Last gear of a steering servo: it turns the output shaft with 0.95 N m at stall and also limits the travel to 95 degrees each way, so that the position sensor is never overrun.

Depths are measured down from the upper bearing's underside, in mm. The bearing's inner ring is 6.2 across, and the gear's top bears on it; the outer ring must stay free. The driving pinion is 10.2 away, toothed from 1.4 to 4.6 deep: 12 teeth, module 0.4, 20 degrees, shift +0.4, ratio 39 to 12. Another wheel passes below at 4.45.

The shaft's knurled seat is 4.53 across with a flat 1.965 from the axis, which faces 0 degrees at mid-travel. A fixed plastic rib, radii 4.9 to 7, hangs down to 1.3 deep on the far side. Its flat end faces lie 3.1 from the axis, facing the stop positions at ±95 degrees.

20,000 a year, greased.

Gear and stop share one piece, so no separate part can slip between them. The 39 teeth take 0.95 N m / 7.8 mm = 122 N, which calls for case-hardened 16MnCr5. The blank is turned, broached, milled round the lobe and hobbed before hardening.

The toothed rim is 2.6 mm thick and lies inside the pinion's toothed length. Its lower face is 4.3 mm deep, just clear of the wheel below. A shift of -0.4 matches the pinion. Above the rim a 6.2 mm hub rises to the bearing and touches only the inner ring.

The stop is a lobe 6.2 mm wide that reaches out to 7 mm radius. Its sides are 3.1 mm from the axis, so they meet the rib's end faces flat at 95 degrees. It ends 0.2 mm below the bearing, clear of the outer ring.

The D bore, 4.5 mm with its flat under the lobe, fixes the stop's angle on the shaft. The knurl's press removes play.

The part in FreeCAD (millimetres):

```python
"""Output gear, lower face on z = 0 and the upper bearing's underside at z = 4.3; OUT_GEAR_Z and TOP_BEARING_Z are heights of these two in the servo's case. Its hub bears on the upper bearing's inner ring; the lobe on +X is the end stop, which the D bore clocks to the shaft."""

import FreeCAD as App
import Part
from FreeCAD import Vector
from math import acos, cos, degrees, pi, radians, sin, sqrt, tan

COARSE = 0.4
PRESSURE_ANGLE = 20
SHIFT = 0.4
BACKLASH = 0.03
OUT_TEETH = 39
OUT_GEAR_Z, OUT_GEAR_T, OUT_HUB_D = 29.7, 2.6, 6.2
OUT_GEAR_BORE, OUT_GEAR_FLAT = 4.5, 1.95  # a D bore on a knurled seat; its flat, from the axis, lies under the stop lobe
STOP_R = 7
STOP_GAP = 0.2
TOP_BEARING_Z = 34
OUT_GEAR_L = TOP_BEARING_Z - OUT_GEAR_Z


def polar(r, angle):
    return Vector(r * cos(radians(angle)), r * sin(radians(angle)), 0)


def tip_diameter(module, teeth, shift):
    return module * (teeth + 2 + 2 * shift)


def gear_outline(module, teeth, shift):
    """Involute spur teeth, the first on +X."""
    alpha = radians(PRESSURE_ANGLE)
    pitch, tip = module * teeth / 2, tip_diameter(module, teeth, shift) / 2
    base, root = pitch * cos(alpha), tip - 2.25 * module
    start = max(base, root)
    thickness = module * (pi / 2 + 2 * shift * tan(alpha)) - BACKLASH

    def half(r):
        roll = acos(min(base / r, 1))
        return degrees(thickness / (2 * pitch) + tan(alpha) - alpha - tan(roll) + roll)

    step = 360 / teeth
    edges = []
    for k in range(teeth):
        mid = k * step
        rising = [polar(r, mid - half(r)) for r in (start, (start + tip) / 2, tip)]
        falling = [polar(r, mid + half(r)) for r in (tip, (start + tip) / 2, start)]
        if root < start:
            edges.append(Part.LineSegment(polar(root, mid - half(root)), rising[0]).toShape())
        edges.append(Part.Arc(*rising).toShape())
        edges.append(Part.Arc(rising[-1], polar(tip, mid), falling[0]).toShape())
        edges.append(Part.Arc(*falling).toShape())
        if root < start:
            edges.append(Part.LineSegment(falling[-1], polar(root, mid + half(root))).toShape())
        edges.append(Part.Arc(polar(root, mid + half(root)), polar(root, mid + step / 2),
                              polar(root, mid + step - half(root))).toShape())
    return Part.Face(Part.Wire(edges))


def d_outline(d, flat):
    """A round with one flat, that far from its axis on +X."""
    y = sqrt((d / 2) ** 2 - flat ** 2)
    top, bottom = Vector(flat, y, 0), Vector(flat, -y, 0)
    return Part.Face(Part.Wire([
        Part.Arc(top, Vector(-d / 2, 0, 0), bottom).toShape(),
        Part.LineSegment(bottom, top).toShape(),
    ]))


def stop_outline(r, width):
    """A lobe from the axis out to r on +X."""
    y = width / 2
    x = sqrt(r ** 2 - y ** 2)
    a, b, c, d = Vector(0, -y, 0), Vector(x, -y, 0), Vector(x, y, 0), Vector(0, y, 0)
    return Part.Face(Part.Wire([
        Part.LineSegment(a, b).toShape(),
        Part.Arc(b, Vector(r, 0, 0), c).toShape(),
        Part.LineSegment(c, d).toShape(),
        Part.LineSegment(d, a).toShape(),
    ]))


gear = gear_outline(COARSE, OUT_TEETH, -SHIFT).extrude(Vector(0, 0, OUT_GEAR_T))
hub = Part.makeCylinder(OUT_HUB_D / 2, OUT_GEAR_L)
stop = stop_outline(STOP_R, OUT_HUB_D).extrude(Vector(0, 0, OUT_GEAR_L - STOP_GAP))
bore = d_outline(OUT_GEAR_BORE, OUT_GEAR_FLAT).extrude(Vector(0, 0, OUT_GEAR_L))

gear = gear.fuse(hub).removeSplitter()
gear = gear.fuse(stop).removeSplitter()
result = gear.cut(bore).removeSplitter()
Part.show(result)
```
